- Lets fingers open a sheet-steel cabinet door held shut by magnets; up to 30 N.
- Must catch no sleeve or lead when people pass, so it should stand no more than 5 mm proud.
- Datum: the door's free edge, front face, at mid-height.
- Door sheet: 0.8 mm, with a cut-out 26.5 mm wide and 73.6 mm high, centred 36.5 mm from the free edge.
- Vent holes begin 60 mm from the free edge and must stay open.
- Behind the face, a folded lip leaves 23 mm of depth.
- It goes in from the front, after the door is painted and hung, without tools.
- Nothing may be reached through it from outside.
- Dry indoor use; 2,000 a year.

With so little allowed in front, the grip has to lie behind the face. A closed cup 17 mm deep slants in at 35° towards the free edge, so its floor lies 17 x tan 35° = 12 mm further under a 15 mm bar. Fingers hook behind the bar. The bar is 3 mm thick, the most that stands proud.

Such an undercut is awkward to mould straight. Here the mould opens along the slant, with 1° of draft, and two slides form the snap arms. ABS suits the thin, springy arms, and the volume justifies a mould.

The flange is 41 x 92 mm. It covers the cut-out and ends 52.5 mm from the door's edge, short of the vents. Walls are 2 mm, which puts the cup's back 19 mm behind the face and clear of the lip. An arm at each end, 11 mm wide and freed by 1.2 mm slots, snaps a 1 mm barb behind the sheet.

CAD program (FreeCAD, mm):

```python
"""Pull. The origin lies on the door's front face at mid-height, 11.5 mm in from its free edge; x runs away from that edge, z out of the door."""

from math import cos, radians, tan
import FreeCAD as App
import Part
from FreeCAD import Vector

DOOR_T = 0.8
PULL_W = 41
PULL_L = 92
PULL_T = 2
BAR_W = 15
BAR_T = 3
MOUTH_W = 20.5
MOUTH_L = 69
WELL_D, WELL_R, RAKE, WALL, DRAFT = 17, 2, 35, 2, 1  # the closed cup slants in under the bar
ARM_W, ARM_L, ARM_SLOT, BARB, CUP_PLAY = 11, 12, 1.2, 1, 0.3  # snap arms
SLANT, WELL_X = tan(radians(RAKE)), BAR_W + MOUTH_W / 2
CUP_L = MOUTH_L + 2 * WALL


def finger_well(top, wall=0):
    """The room for the fingers up to this height; with a wall, the outside of its cup."""
    bottom = -WELL_D - wall
    wires = []
    for z in (top, bottom):
        grow = 2 * (wall + z * tan(radians(DRAFT)) / cos(radians(RAKE)))
        x = WELL_X + SLANT * z
        dx = (MOUTH_W + grow / cos(radians(RAKE))) / 2
        dy = (MOUTH_L + grow) / 2
        pts = [Vector(x - dx, -dy, z), Vector(x + dx, -dy, z), Vector(x + dx, dy, z), Vector(x - dx, dy, z)]
        wires.append(Part.makePolygon(pts + pts[:1]))
    well = Part.makeLoft(wires, True, True)
    long_edges = [e for e in well.Edges if abs(e.CenterOfMass.z - bottom) < 0.001 and e.Length > MOUTH_L / 2]
    return well.makeFillet(WELL_R + wall, long_edges)


def arm_field(width, top, root=-ARM_L, y=0):
    """A field of the cup's end wall that follows its slant, from this height down to the root of the snap arm."""
    pts = [Vector(WELL_X + SLANT * z + side * width / 2, y, z) for side, z in ((-1, top), (-1, root), (1, root), (1, top))]
    return Part.makePolygon(pts + pts[:1])


def plate_outline(z):
    """The rounded outline of the plate at this height."""
    r = 3.5
    x, y = PULL_W - r, PULL_L / 2 - r
    inset = z * tan(radians(RAKE + 2 * DRAFT))
    corners = [(x, y, 0), (r, y, 90), (r, -y, 180), (x, -y, 270)]
    arcs = [Part.makeCircle(r - inset, Vector(cx, cy, z), Vector(0, 0, 1), a, a + 90) for cx, cy, a in corners]
    edges = []
    for i, arc in enumerate(arcs):
        following = arcs[(i + 1) % 4]
        edges += [arc, Part.makeLine(arc.Vertexes[-1].Point, following.Vertexes[0].Point)]
    return Part.Wire(edges)


grip = DOOR_T + CUP_PLAY
pts = [Vector(0, -CUP_L / 2 + y, -grip + z) for y, z in ((0.5, 0), (-BARB, 0), (-BARB, -0.8), (0.5, -6))]
barb = Part.Face(Part.makePolygon(pts + pts[:1])).extrude(Vector(PULL_W, 0, 0))
barb = barb.common(Part.Face(arm_field(ARM_W, 0)).extrude(Vector(0, -PULL_L, 0)))

p = Part.makeLoft([plate_outline(0), plate_outline(BAR_T)], True, True)
p = p.cut(Part.makeBox(PULL_W, PULL_L, BAR_T, Vector(BAR_W, -PULL_L / 2, PULL_T)))
p = p.multiFuse([finger_well(0, WALL), barb, barb.mirror(Vector(0, 0, 0), Vector(0, 1, 0))]).removeSplitter()
p = p.cut(finger_well(BAR_T))
# blunt edge of the bar
p = p.cut(Part.makeBox(BAR_T, MOUTH_L, BAR_T, Vector(BAR_W, -MOUTH_L / 2, 0)))

# slots that free the snap arms
slot_w = ARM_W + 2 * ARM_SLOT
y0 = -(MOUTH_L / 2 - 1)
y1 = y0 - (PULL_L - CUP_L)
grow = (PULL_L - CUP_L) * tan(radians(DRAFT))
grow_w = 2 * grow / cos(radians(RAKE))
slot = Part.makeLoft([
    arm_field(slot_w, 0, -ARM_L, y0),
    arm_field(slot_w + grow_w, grow, -ARM_L - grow, y1),
], True, True)
arm = Part.makeLoft([
    arm_field(ARM_W, -grip, -ARM_L - 1, y0),
    arm_field(ARM_W - grow_w, -grip - grow, -ARM_L - 1, y1),
], True, True)
slot = slot.cut(arm)
p = p.cut(slot)
p = p.cut(slot.mirror(Vector(0, 0, 0), Vector(0, 1, 0)))

result = p.removeSplitter()
Part.show(result)
```
